A toy's front castor swivels on this pin and must follow every turn with very little friction. Heights are from the floor, on the pin's axis.

- Castor fork: bore 1.94 mm, from 13.4 to 17.0 mm. Pin and fork turn together.
- Jaw: plastic bearing, 2.08 mm across at 17.4 mm and slightly wider toward its top at 31.1 mm.
- Upper head: a flat plastic stud at 32.6 mm, which rests on the pin and brings the load down.

The castor must not drop out when the toy is picked up. The pin goes in from above, before the head is closed.

At most the whole toy, 2.2 N, stands on the castor, whose roller touches the floor 6.5 mm behind the axis. Falls add short knocks. Indoors, dry; 100,000 a year.

This is a slim pin with a head, wanted in large numbers, so it is cold headed from C10C wire and nickel plated. Turning would cut away most of a thicker bar.

The shank is 2.0 mm, which runs freely in the jaw and presses into the fork's 1.94 mm bore. The lowest 3.6 mm is knurled, so that it can't turn in the plastic, and its end is chamfered to start straight. The pin passes the jaw's 2.08 mm bearing on its way in, so the knurl may measure at most 2.05 mm over its crests, plating included. The roller's offset bends it by 2.2 x 6.5 = 14 N·mm, only 18 MPa.

The head is 3.6 mm across, too wide for the bearing, and its underside stands 0.3 mm above the jaw. So it holds the castor when the toy is lifted, but doesn't rub when it runs. On top it rises in a cone to a flat of 0.6 mm at 32.6 mm. The load turns on that small spot, where friction has almost no lever.

The part in build123d (millimetres):

```python
"""Kingpin. Knurled where it is pressed into the fork; the knurl is drawn plain. Z = 0 is the pin's lower end, 13.4 mm above the floor."""

from build123d import *

AXLE_D = 2
KINGPIN_L = 18
KINGPIN_HEAD = 1.2


def turned(profile):
    """Revolves a half section (r, z) about Z."""
    with BuildSketch(Plane.XZ) as section:
        with BuildLine():
            Polyline(*profile, close=True)
        make_face()
    revolve(section.sketch, Axis.Z)


KINGPIN_PROFILE = [(0, 0), (AXLE_D / 2 - 0.2, 0), (AXLE_D / 2, 0.3), (AXLE_D / 2, KINGPIN_L), (1.8, KINGPIN_L), (1.8, KINGPIN_L + 0.5), (0.3, KINGPIN_L + KINGPIN_HEAD), (0, KINGPIN_L + KINGPIN_HEAD)]

with BuildPart() as kingpin:
    turned(KINGPIN_PROFILE)

result = kingpin.part
```
